A cordless impact wrench has a rigid nylon housing in two halves. The right half needs a soft, non-slip surface for bare or gloved hands, which also takes the first knock in a 1 m drop.

Positions are from the rear of the head (forwards) and from the drive's axis (up).
- It follows the half's outer surface and ends at the seam.
- 6 mm screw wells stay open at (7, 21), (8, -25), (62, -88) and (37, -87).
- Air slots stay open above and below the axis: 26.5 to 43.5 forwards at ±15, and three short ones between 9.9 and 16.1 at ±7.8, ±14.4 and ±20.8. They are 2.2 to 3.4 mm high.
- The 17.3 × 36.3 mm opening for a speed panel on top of the foot, centred 89.5 forwards, and a strap opening in the heel stay clear.
- At most 2 mm thick, so that the hand still closes round the grip.
- Some of the housing's colour should show.
- It must not peel or creep with sweat and grease.
- 100,000 a year.

A skin that must not peel is best moulded straight onto the nylon, so this is TPE, overmoulded on the finished half. No glue and no separate fitting step are needed. It has to be a grade made to bond to glass-filled PA6, the housing's nylon, and to resist sweat and grease: general-purpose TPE peels off nylon and swells in grease.

It is 1 mm thick, which adds only 2 mm to the grip's width over both halves. Where thumb, palm and the web of the hand press, raised pads bring it to 1.4 mm.

The mould has to seal on bare nylon wherever the skin ends. The openings round the screw wells are therefore 8.2 mm across, which leaves a 1.1 mm rim round each 6 mm well. The air slots get a rim of 0.7 mm. Panel and strap openings are cut to the housing's own.

Windows and a stripe along the side of the grip leave the housing's colour showing. The skin stays one connected piece round them, so the soft material can reach all of it from one gate.

The part in CadQuery (millimetres):

```python
"""Grip right.

x runs forwards and z up, as in the brief, but from another origin: the rear of the head is at x = -63.5, the drive's axis at z = 241.
The seam is at y = 0, and depths are measured from it towards -y.
"""

import math
import cadquery as cq

AXIS = 241  # height of the drive's axis
SKIN = 1
DRAFT = 0.6
GRIP = [  # sections over the skin: rear x and z, front x and z, half width, fullness behind and in front
    (-55, 50, 46, 50, 35.5, 7, 7), (-56, 64, 46, 64, 35.5, 7, 7), (-55.5, 75, 46, 75, 35.5, 7, 7), (-52, 84, 45.5, 84, 34, 6, 6.5),
    (-48.5, 90, 43.5, 91, 31.5, 4.5, 6), (-45.5, 95, 41, 98, 27.5, 3.5, 5), (-43.5, 98, 38, 102.5, 24, 3, 4.5), (-42.5, 100, 32.5, 104.5, 21.5, 2.7, 3.6),
    (-41.5, 102.5, 19, 105, 18, 2.5, 2.6), (-41, 105, 6, 105.5, 16, 2.4, 2.2), (-40.5, 108, -2.5, 108, 15, 2.3, 2.2), (-40.5, 114, -5, 114, 15, 2.3, 2.2),
    (-40.5, 122, -4.5, 122, 15.5, 2.3, 2.2), (-40, 135, -0.5, 135, 16.5, 2.3, 2.2), (-38, 149, 5, 149, 17, 2.3, 2.3), (-35.5, 160, 9.5, 161, 17, 2.3, 2.4),
    (-34.5, 166, 14.5, 165.5, 17, 2.3, 2.6), (-33.5, 173, 21, 170, 16.5, 2.3, 2.9), (-32.5, 180, 22.5, 178, 16.5, 2.3, 3.2), (-32, 188, 22.5, 187, 16.5, 2.3, 3.2),
    (-35, 196, 22.5, 196, 16.5, 2.3, 3.2), (-44, 202, 22, 203, 17, 2.5, 3), (-57, 207, 21, 209, 19, 3.1, 2.8), (-62, 215, 19, 217, 21.5, 3.4, 2.4), (-62, 231, 16, 231, 22.5, 3.2, 2.3)]
HEAD_REAR, HEAD_EDGE, HEAD = -63.5, 5.5, [(27.2, -62), (27.7, -38), (27.9, -5), (28.8, 13), (29.1, 31)]  # radius, x
FRONT = 13.2  # the face that the hammer case is screwed to
CHEEK = [(FRONT, 14.8), (20.7, 14.8), (29.7, 4.2)]  # x, height over the axis
CHIN_Z, CHIN_TOP, CHIN_X, CHIN_HALF = 201, 212.6, 47.5, 14.5
EAR = 21.5
HEEL = (-48.5, 76)  # the strap's post
SCREWS = [(-56.5, AXIS + 21), (-55.5, AXIS - 25), (-12, AXIS + 21), (-14, AXIS - 22.5), (31.5, 207), (-1.5, 153), (-26.5, 154), (27.5, 82)]
BOSS_D = 8.4
HEAD_HOLE = 6
VENTS = [(-37, -20, 15, 3.4), (-53.6, -49.8, 7.8, 2.6), (-53.6, -49.4, 14.4, 2.6), (-51.2, -47.4, 20.8, 2.2)]  # from x, to x, over the axis, high
SIDE_PLATE = [(-38.5, 4.5), (-37, 6.5), (12.5, 5.5)]
TEAL_FLASH = [(-61, 12), (-45.5, 12), (-41.7, 8.5), (-43.2, 5.5)], [(15, 4.2), (17.5, 5.8), (16, 7.6), (-35.5, 9), (-43, 17), (-61, 17)]
STRIPE = [(-23, 180), (-18.5, 177.5), (-24.5, 160), (-27.5, 143), (-28, 126), (-27.5, 111), (-34, 125), (-33, 130), (-33, 138), (-34, 141), (-31, 159), (-27, 172)]
THUMB_PAD = [(-2, 189), (11, 189.5), (13.5, 180), (8.5, 168.5), (3, 168), (-11, 177.5), (-10, 184)]
PALM_PAD = [(-12, 174), (3, 164.5), (5.5, 160), (4, 149), (-6, 128), (-9.5, 117), (-24, 112.5), (-22, 140)]
WEB_PAD = [(-70, 213), (-27.5, 213), (-11.5, 192.5), (-12, 186), (-15.5, 181.5), (-40, 182), (-70, 200)]
FOOT_WINDOWS = [(-4.5, 70.5), (22, 71), (17.5, 63), (-0.5, 63)], [(-38.5, 70), (-30.5, 70), (-29.5, 63.5), (-37.5, 63.5)]
SLIDER = (2, 19, 203.5, 209.5)
PANEL_X = 26
PANEL_SIZE = (17, 36)
PANEL_TOP = 106.3
PANEL_BOARD = 95.3
STRAP_WIDE = 8.5


def outline(points):
    return cq.Wire.makePolygon([cq.Vector(*p) for p in points], close=True)


def rect(x0, x1, y0, y1, r=0):
    wire = outline([(x0, y0), (x1, y0), (x1, y1), (x0, y1)])
    return wire.fillet2D(r, wire.Vertices()) if r else wire


def grown(box, by):
    return box[0] - by, box[1] + by, box[2] - by, box[3] + by


def both(points, middle=AXIS):
    """An outline from its upper half."""
    return [(x, middle + h) for x, h in points] + [(x, middle - h) for x, h in points[::-1]]


def drawn(wire, a, b, draft=0.0):
    """The outline, seen from the near side, extruded from depth a to depth b, growing by the draft angle on its way."""
    start = wire.moved(cq.Location((0, -a, 0), (1, 0, 0), 90))
    if not draft:
        return cq.Workplane(obj=cq.Solid.extrudeLinear(start, [], cq.Vector(0, a - b, 0)))
    end = wire.offset2D(abs(b - a) * math.tan(math.radians(draft)), "intersection")[0]
    end = end.moved(cq.Location((0, -b, 0), (1, 0, 0), 90))
    return cq.Workplane(obj=cq.Solid.makeLoft([start, end], True))


def eased(rows, count):
    """Rows at even steps, on curves through the given rows that never overshoot them."""
    steps = [(math.dist(a[:2], b[:2]) + math.dist(a[2:4], b[2:4])) / 2 for a, b in zip(rows, rows[1:])]
    rates = [[(v - u) / h for u, v in zip(a, b)] for a, b, h in zip(rows, rows[1:], steps)]
    slopes = [rates[0], *([2 * p * q / (p + q) if p * q > 0 else 0 for p, q in zip(a, b)] for a, b in zip(rates, rates[1:])), rates[-1]]
    for i in range(count):
        s, k = i * sum(steps) / (count - 1), 0
        while k < len(steps) - 1 and s > steps[k]:
            s, k = s - steps[k], k + 1
        t, h = s / steps[k], steps[k]
        yield [(1 + 2 * t) * (1 - t) ** 2 * a + t * (1 - t) ** 2 * h * p + t * t * (3 - 2 * t) * b + t * t * (t - 1) * h * q
               for a, b, p, q in zip(rows[k], rows[k + 1], slopes[k], slopes[k + 1])]


def grip_body(out):
    """Foot, grip and neck: one loft that runs a little past the seam, grown by out."""
    def point(rear, z0, front, z1, half, behind, ahead, degrees):
        x, y = math.cos(math.radians(degrees)), math.sin(math.radians(degrees))
        long = (front - rear) / 2
        n = ahead if x > 0 else behind
        size = (abs(x) ** n + abs(y) ** n) ** (1 / n)
        x, y = x / size, y / size
        return cq.Vector(rear + long + x * (long - 0.03 * half * y), -half * y, z0 + (z1 - z0) * (1 + x) / 2)
    grid = [[point(*row, 10 * k) for k in range(-2, 21)] for row in eased(GRIP, 48)]
    sections = []
    for i, row in enumerate(grid):
        ups = [b - a for a, b in zip(grid[i - 1], grid[i + 1])] if 0 < i < len(grid) - 1 else [cq.Vector(0, 0, 1)] * len(row)
        points = [row[k] + ups[k].cross(row[k + 1] - row[k - 1]).normalized() * out for k in range(1, len(row) - 1)]
        sections.append(cq.Wire.assembleEdges([
            cq.Edge.makeSpline(points, parameters=list(range(len(points)))), cq.Edge.makeLine(points[-1], points[0])]))
    return cq.Workplane(obj=cq.Solid.makeLoft(sections))


def head_body(out):
    """The barrel round motor and gears, grown by out."""
    side = [(x, r + out) for r, x in HEAD[:0:-1]]
    edge = (HEAD[0][1] - out, HEAD[0][0] + out)
    profile = outline([(HEAD[-1][1], 0), *side, edge, (HEAD_REAR - out, 6), (HEAD_REAR - out, 0)])
    corner = min(profile.Vertices(), key=lambda v: math.dist(v.toTuple()[:2], edge))
    profile = profile.fillet2D(HEAD_EDGE + out, [corner])
    return cq.Workplane("XY").add(profile).toPending().revolve(360, (0, 0, 0), (1, 0, 0)).translate((0, 0, AXIS))


def chin():
    """The beak over the trigger, open at the top."""
    side = outline([(5, CHIN_Z), (CHIN_X - 2.5, CHIN_Z), (CHIN_X, CHIN_TOP + 2), (5, CHIN_TOP + 2)])
    return (
        drawn(side, -1, CHIN_HALF, -DRAFT)
        .faces("<Y").edges(">X").fillet(12)
        .faces("<Z").edges().filter(lambda e: e.Center().y < 0.9 and e.Center().x > 6).fillet(2.8)
    )


def ear_lug(x, r, z):
    lug = drawn(rect(x, FRONT + 1, z - r - 0.3, z + r + 0.3), -1, EAR + r, -DRAFT)
    return lug.faces("<Y").edges("|X").fillet(r - 0.3)


def vent(x0, x1, z, high, rim=0.0):
    return rect(x0 - rim, x1 + rim, z - high / 2 - rim, z + high / 2 + rim, 0.8 + rim)


def housing_outside():
    body = grip_body(-SKIN).union(head_body(0)).union(chin())
    for s in (-1, 1):
        for x, r in ((3, 5.5), (-5, 4.2)):
            body = body.union(ear_lug(x, r, AXIS + s * EAR))
    body = body.union(head_body(0.6).intersect(drawn(outline(both(SIDE_PLATE)), 20, 42)))
    return body.union(drawn(rect(*grown(SLIDER, 2), 4.5), 12.5, 16.3, -10))  # surround of the slider


def skin_cover():
    """The skin's outline with its windows, as deep as the half shell."""
    cover = drawn(outline([
        (-70, 280), (-22, 280), (-20, AXIS + 16), (FRONT - 2, AXIS + 14.6), (35, AXIS + 14.6), (35, AXIS - 14.6), (FRONT - 2, AXIS - 14.6), (-19, AXIS - 16),
        (-26.5, 215.5), (-8, 192.5), (14.5, 191.5), (15, 177), (16, 171), (19, 166.5), (60, 166.5), (60, 91), (28, 91), (24, 85), (-33, 84.5), (-39, 75.5),
        (27, 75), (20, 61), (-2, 60.5), (-5, 62), (-40, 61.5), (-70, 61.5)]), 0, 42)
    strips = [[(x, AXIS + s * h) for x, h in ((-11, 9.8), (-6, 9.7), (-12.5, 16.5), (-17.5, 16.5))] for s in (1, -1)]
    rear, front = TEAL_FLASH
    flash = both(rear) + [(x, AXIS - h) for x, h in front[::-1]] + [(x, AXIS + h) for x, h in front]
    windows = [outline(p) for p in (flash, *strips, STRIPE, *FOOT_WINDOWS)]
    windows += [vent(x0, x1, AXIS + s * z, high, 0.7) for x0, x1, z, high in VENTS for s in (-1, 1)]
    for window in windows:
        cover = cover.cut(drawn(window, -1, 43))
    return max(cover.solids().vals(), key=lambda s: s.Volume())


def skin_blank():
    """The soft skin with all that it covers."""
    body = grip_body(0).union(head_body(SKIN))
    proud = grip_body(0.4)
    for pad, depth in ((THUMB_PAD, 3), (PALM_PAD, 3), (WEB_PAD, -1)):
        body = body.union(proud.intersect(drawn(outline(pad), depth, 42).edges("|Y").fillet(1.5)))
    front = [(FRONT, CHIN_TOP), (60, CHIN_TOP), (60, 280), (FRONT, 280), *both(CHEEK)]
    return body.intersect(skin_cover()).cut(drawn(outline(front), -1, 42, DRAFT))


# What passes through the wall at the seam: speed panel and strap
panel = (
    cq.Workplane("XY", origin=(PANEL_X, 0, PANEL_BOARD))
    .rect(PANEL_SIZE[0] + 0.3, PANEL_SIZE[1] + 0.3)
    .extrude(PANEL_TOP + 2 - PANEL_BOARD)
    .edges("|Z").fillet(8.15)
    .intersect(drawn(rect(PANEL_X - 8.55, PANEL_X + 8.55, 90, 110), 19, -2, DRAFT))
)
notch = drawn(rect(-60, HEEL[0], HEEL[1] - 6.5, HEEL[1] + 9), STRAP_WIDE / 2 + 0.5, -2, 1).cut(
    cq.Workplane("XZ").center(*HEEL).circle((BOSS_D + 0.3) / 2).extrude(10, both=True)
)
screw_holes = cq.Workplane("XZ", origin=(0, 1, 0)).pushPoints(SCREWS).circle((HEAD_HOLE + 2.2) / 2).extrude(44)

result = skin_blank().cut(housing_outside()).cut(panel).cut(notch).cut(screw_holes)
```
